This rod joins the piston of a guided air cylinder to its tool plate. Datum: the seat in the piston.
- Piston end: an 8 mm seat 1 mm deep, then an M5 thread to 8.7 mm.
- Plate end: an 8 mm H7 pilot, 2 mm deep, with its floor 61 mm from the datum. An M4 bolt comes through the plate and reaches 8 mm past that floor.
- Between them the rod slides 40 mm through an 8 mm aluminium bore and a nitrile U-cup. Retracted, 6 mm of rod shows between housing and plate.
- The seal is pushed on over the plate end at assembly, and the rod must be held against the bolt's torque.
- 855 N, push or pull. Damp workshop air. 20,000 a year.

The seal runs on this surface and damp air reaches it, so I choose stainless 303, turned at both ends, then ground and polished to 7.97 mm. That gives 0.03 mm of play in the guide bore.

The rod is 61 mm from shoulder to end, plus a 7.5 mm M5 stud. A 3.8 mm relief behind the thread lets the shoulder seat fully. It is also the weakest section: 855 / 11.3 = 75 MPa.

The other end is tapped M4, 9.5 mm deep. Flats 6 mm across run 5 mm back from the end. Two of those are hidden in the pilot and three are left for a spanner. They fade out in 30° ramps so the seal's lip slides up without being cut. With the ramps they end 4.7 mm behind the plate, so they stay outside the housing when retracted.

The model, in OpenSCAD:

```openscad
// Piston rod. The shoulder that bears in the piston lies on z = 0.

$fn = 96;

STROKE = 40;
BODY_L = 33 + STROKE;
PLATE_GAP = 6;  // plate to body, rods in; it can trap a finger, so the machine that takes the cylinder guards it
EDGE = 0.3;  // broken edges and hole mouths
LEAD = 30;  // lead-in for seals and bushes, degrees from the axis
M4 = 4;
M5 = 5;
TAP_DRILL = 3.3;  // M4
DRILL_POINT = 140;
RING_EDGE = 1.5;
RING_T = 1;
COVER_RIM = 3.5;
ROD_D = 8;
ROD_PLAY = 0.03;
SPIGOT = 2;  // each rod stands so deep in its pilot
ROD_FLATS = 6;
ROD_FLAT_L = 3 + SPIGOT;
ROD_LEAD = 0.8;
ROD_THREAD = 9.5;
ROD_DRILL = 11;
STUD_L = 7.5;  // M5 into the piston
STUD_RELIEF_D = 3.8;
STUD_RELIEF_L = 1.6;
STUD_CHAMFER = 0.6;
PISTON_L = 10;
HUB_L = 1.5;
PISTON_SPIGOT = 1;
BUMPER_T = 3;
COVER_NOSE = 0.5;
COVER_X = RING_EDGE + RING_T;
PISTON_X = COVER_X + COVER_RIM + COVER_NOSE + BUMPER_T + STROKE;
ROD_X = PISTON_X + PISTON_L + HUB_L - PISTON_SPIGOT;
PLATE_X = BODY_L + PLATE_GAP + STROKE;
ROD_L = PLATE_X + SPIGOT - ROD_X;
TAN_LEAD = tan(LEAD);
eps = 0.01;  // cutters overlap the faces they open

// Length of a drill's point.
function point_length(d) = d / 2 / tan(DRILL_POINT / 2);

// Blind tapped hole with a countersunk mouth at z = 0, running up.
module tapped(d, core, thread, depth) {
    rotate_extrude()
        polygon([
            [0, -eps], [d / 2 + EDGE, -eps], [d / 2 + EDGE, 0], [d / 2, EDGE],
            [d / 2, thread], [core / 2, thread], [core / 2, depth],
            [0, depth + point_length(core)]
        ]);
}

// Turned rod with its stud.
module blank() {
    r = (ROD_D - ROD_PLAY) / 2;
    stud = M5 / 2;
    relief = STUD_RELIEF_D / 2;
    rotate_extrude()
        polygon([
            [0, -STUD_L], [stud - STUD_CHAMFER, -STUD_L], [stud, STUD_CHAMFER - STUD_L],
            [stud, -STUD_RELIEF_L], [relief, -STUD_RELIEF_L], [relief, 0],
            [r - EDGE, 0], [r, EDGE], [r, ROD_L - ROD_LEAD],
            [r - ROD_LEAD * TAN_LEAD, ROD_L], [0, ROD_L]
        ]);
}

// spanner flats; their ramps spare the rod seal
module flats() {
    flat = ROD_FLATS / 2;
    foot = ROD_L - ROD_FLAT_L;
    for (side = [0, 1])
        mirror([side, 0, 0])
            rotate([90, 0, 0])
                linear_extrude(2 * ROD_D, center = true)
                    polygon([
                        [flat, foot],
                        [ROD_D / 2, foot - (ROD_D / 2 - flat) / TAN_LEAD],
                        [ROD_D / 2, ROD_L + eps],
                        [flat, ROD_L + eps]
                    ]);
}

difference() {
    blank();
    translate([0, 0, ROD_L])
        mirror([0, 0, 1])
            tapped(M4, TAP_DRILL, ROD_THREAD, ROD_DRILL);
    flats();
}
```
